This is the left wall of a hospital robot's chassis; we need 150 a year. Datum: the floor between the drive wheels, x forward, y left, z up, in mm. Covers seat on its outer face at y = 196, between x = ±473 and z = 40 to 238.

At z = 238 it carries a lift base (screws at y = 164, x = −355, −250, −100, 50, 195; dowel at x = 20) and a tower (x = 340, 440).

With the covers off, these come out sideways: the 150 mm wheel at (x 0, z 75), a pin with a 22 mm head at (−130, 75), and the battery, x = 130 to 290, z = 44 to 184, with sockets 8 mm proud in front above z = 160. A scanner's housing, z = 121 to 163, reaches back to x = 372.

The wall carries 1.5 kN at x = 30, supported at x = −130 and 342. Floors are mopped.

One folded sheet gives both wall and seat: 3 mm S235, laser-cut, with a 46 mm ledge turned inward at the top. The ledge's holes are drilled in a jig after the frame is welded, so weld shrinkage cannot shift them.

The openings follow what must pass. The wheel gets an arch 156 mm wide, open below; the pin a 30 mm hole; the battery a 164 mm window up to z = 191, 10 mm longer in front above z = 112 for its sockets. The scanner's housing gets an open notch.

The battery window leaves the weakest section, a 47 mm web under the ledge. The front support takes 1.5 × 160/472 = 0.51 kN; 214 mm away that is 109 N m. On about 1,700 mm³ it gives 64 MPa, well under yield.

Cut edges that hands meet are broken 0.3 mm, then the plate is powder-coated with the frame against mop water.

The part in build123d (millimetres):

```python
"""Left plate."""

import math
from functools import cache
from build123d import *

END_X, END_R, BODY_Z = 430, 110, 144  # the white body's round ends: centres and radius
BELLY_Z, TOP_Z = BODY_Z - END_R, BODY_Z + END_R
SEAM = 0.5
EDGE_BREAK = 0.3  # on the cut edges that a hand meets
NOSE_T = 2.4
PANEL_Z = 142
SLOT_X, SLOT_HALF = 374, 19  # lidar slot: its back wall and half its height
STUD_HOLE = 12
HORN_X = 455
PLATE_Y, PLATE_T, PLATE_END = 196, 3, 473
FRAME_BOTTOM, FRAME_TOP, LEDGE_Y = 40, 238, 150
INNER_Y = PLATE_Y - PLATE_T
PAN_T = 4
PAN_START = 128
PAN_RISER = 292
BAY_Z = 168
CASTOR_H = 100
SHELF_TOP = CASTOR_H + PAN_T
BATTERY_X, BATTERY = (PAN_START + PAN_RISER) / 2, (160, 280, 140)
CLAMP_WING = 112
CLAMP_Z = (126, 178)
PANEL_SWITCH_AT = (-270, 182)
PANEL_WAY = (-215, 185)
WHEEL_D = 150
AXLE_Z = WHEEL_D / 2
PIVOT_X = -130


def grid(us, vs):
    return [(u, v) for u in us for v in vs]


def both(v):
    return (v, -v)


def around(centres, pattern):
    return [(a + u, b + v) for a, b in centres for u, v in pattern]


CLEAR = {3: 3.4, 4: 4.5, 5: 5.5, 6: 6.6, 8: 9}
CLINCH_HOLE = {3: 4.2, 4: 5.4, 5: 6.4}
TRIM_HOLES, SILL_HOLES = grid(range(-380, 381, 190), (TOP_Z - 35,)), grid((*both(380), *both(98)), (BELLY_Z + 26,))
BROW_HOLES, CHIN_HOLES, LINER_HOLES = grid((442,), (182, 214)), grid((442,), (68, 110)), grid((460,), (92, 190))
TAIL_HOLES = grid((-460,), (90, 198))
PANEL_STUDS = grid(both(318), (PANEL_Z - 55, PANEL_Z + 55)) + [(0, PANEL_Z + 55)]
CLAMP_PATTERN = grid(both(CLAMP_WING - 8), (CLAMP_Z[0] + 8, BAY_Z - 8))
CLAMP_HOLES = around([(BATTERY_X, 0)], CLAMP_PATTERN)
PANEL_SWITCH_EARS = grid(both(12), (0,))
BASE_HOLES, BASE_DOWELS = grid((-355, -250, -100, 50, 195), both(164)), grid((20,), both(164))
FOOT_HOLES = grid((340, 440), both(164))
CUT, KEEP = Mode.SUBTRACT, Mode.INTERSECT
WAY = {"x": Vector(1, 0, 0), "y": Vector(0, 1, 0), "z": Vector(0, 0, 1)}


def on(axis, level):
    """The sketch plane square to an axis. Its points are (y, z) on x, (x, z) on y and (x, y) on z."""
    return {"x": Plane.YZ.offset(level), "y": Plane.XZ.offset(-level), "z": Plane.XY.offset(level)}[axis]


def push(sketch, axis, a, b, mode=Mode.ADD):
    extrude(on(axis, a) * sketch, amount=abs(b - a), dir=WAY[axis] * math.copysign(1, b - a), mode=mode)


def pins(axis, points, d, a, b, mode=Mode.ADD):
    with BuildSketch() as circles:
        with Locations(*points):
            Circle(d / 2)
    push(circles.sketch, axis, a, b, mode)


def drill(axis, points, d, a, b):
    pins(axis, points, d, a, b, CUT)


def slab(axis, us, vs, a, b, r=0, mode=Mode.ADD):
    """A rectangle from us[0] to us[1] and vs[0] to vs[1], its corners rounded by r, extruded from a to b."""
    with BuildSketch() as outline:
        with Locations((sum(us) / 2, sum(vs) / 2)):
            RectangleRounded(abs(us[1] - us[0]), abs(vs[1] - vs[0]), r) if r else Rectangle(abs(us[1] - us[0]), abs(vs[1] - vs[0]))
    push(outline.sketch, axis, a, b, mode)


def slots(axis, points, length, width, turn, a, b):
    with BuildSketch() as outline:
        with Locations(*points):
            SlotOverall(length, width, rotation=turn)
    push(outline.sketch, axis, a, b, CUT)


def span(middle, size):
    return (middle - size / 2, middle + size / 2)


def rounded(corners):
    """An outline through corners (u, v) or (u, v, radius)."""
    with BuildSketch() as outline:
        turn = sum(a[0] * b[1] - b[0] * a[1] for a, b in zip(corners, corners[1:] + corners[:1]))
        Polygon(*[c[:2] for c in (corners if turn > 0 else corners[::-1])], align=None)
        for u, v, r in (c for c in corners if len(c) > 2 and c[2]):
            fillet(outline.vertices().sort_by_distance((u, v, 0))[0], r)
    return outline.sketch


def folded(points, t, radius):
    """The section of a bent sheet. points run along one face, with the metal on their left; radius is inside: one for all bends, or a list."""
    ways = [(Vector(b) - Vector(a)).normalized() for a, b in zip(points, points[1:])]
    radii = [0, *(radius if isinstance(radius, list) else [radius] * (len(points) - 2)), 0]
    near, far = [], []
    for p, a, b, r in zip(points, ways[:1] + ways, ways + ways[-1:], radii):
        shift, left = Vector(-a.Y - b.Y, a.X + b.X) * (t / (1 + a.dot(b))), a.cross(b).Z > 0
        near.append((*p, r and r + t * left))
        far.append((p[0] + shift.X, p[1] + shift.Y, r and r + t * (not left)))
    return rounded(near + far[::-1])


def brushed(blank, t):
    """A piece of sheet t thick, with the cut edges of its outline and windows broken on both faces."""
    with BuildPart() as piece:
        add(blank)
        normals = {}
        for face in piece.faces():
            for edge in face.edges():
                normals.setdefault(edge, []).append(face.normal_at(edge @ 0.5))
        chamfer([edge for edge, pair in normals.items() if pair[0].dot(pair[-1]) < 0.5 and not edge.is_closed and abs(edge.length - t) > 0.01], EDGE_BREAK)
    return piece.part


def side_plate(side):
    notch, web = span(PANEL_Z, 2 * (SLOT_HALF + NOSE_T + 2 * SEAM)), (INNER_Y - 1, PLATE_Y + 1)
    with BuildPart() as plate:
        push(folded([(PLATE_Y, FRAME_BOTTOM), (PLATE_Y, FRAME_TOP), (LEDGE_Y, FRAME_TOP)], PLATE_T, PLATE_T), "x", *both(PLATE_END))
        end = [(END_X - 10, FRAME_BOTTOM), (HORN_X, 52), (HORN_X, 74), (PLATE_END, 82), (PLATE_END, 216), (HORN_X, 226), (HORN_X, FRAME_TOP + 5)]
        push(rounded(end + [(-x, z) for x, z in end[::-1]]), "y", 0, 250, KEEP)
        slab("y", (SLOT_X - NOSE_T - SEAM, 600), notch, *web, mode=CUT)
        # with the side panel and the sill trim below it off, the battery, the wheel and the pivot pin come out through these
        (back, front), floor = span(BATTERY_X, BATTERY[0] + 4), FRAME_BOTTOM + PAN_T
        top = floor + BATTERY[2] + 7
        push(rounded([(back, floor, 2), (front, floor, 2), (front, SHELF_TOP + 8, 3), (front + 10, SHELF_TOP + 8, 3), (front + 10, top, 8), (back, top, 8)]), "y", *web, CUT)
        slots("y", [(0, 0)], 2 * (AXLE_Z + WHEEL_D / 2 + 3), WHEEL_D + 6, 90, *web)
        drill("y", [(PIVOT_X, AXLE_Z)], 30, *web)
        drill("y", TRIM_HOLES + SILL_HOLES + BROW_HOLES + CHIN_HOLES + LINER_HOLES + TAIL_HOLES + around([PANEL_SWITCH_AT], PANEL_SWITCH_EARS), 3, *web)
        drill("y", CLAMP_HOLES, 4, *web)
        drill("y", PANEL_STUDS + [PANEL_WAY], STUD_HOLE, *web)
        drill("z", [p for p in BASE_HOLES if p[1] > 0], CLINCH_HOLE[5], FRAME_TOP - 4, FRAME_TOP + 1)
        drill("z", [p for p in FOOT_HOLES if p[1] > 0], CLEAR[5], FRAME_TOP - 4, FRAME_TOP + 1)
        drill("z", BASE_DOWELS[:1], 6.2, FRAME_TOP - 4, FRAME_TOP + 1)
        if side < 0:
            mirror(about=Plane.XZ, mode=Mode.REPLACE)
    return plate.part


@cache
def make_left_plate():
    return brushed(side_plate(1), PLATE_T)


result = make_left_plate()
```
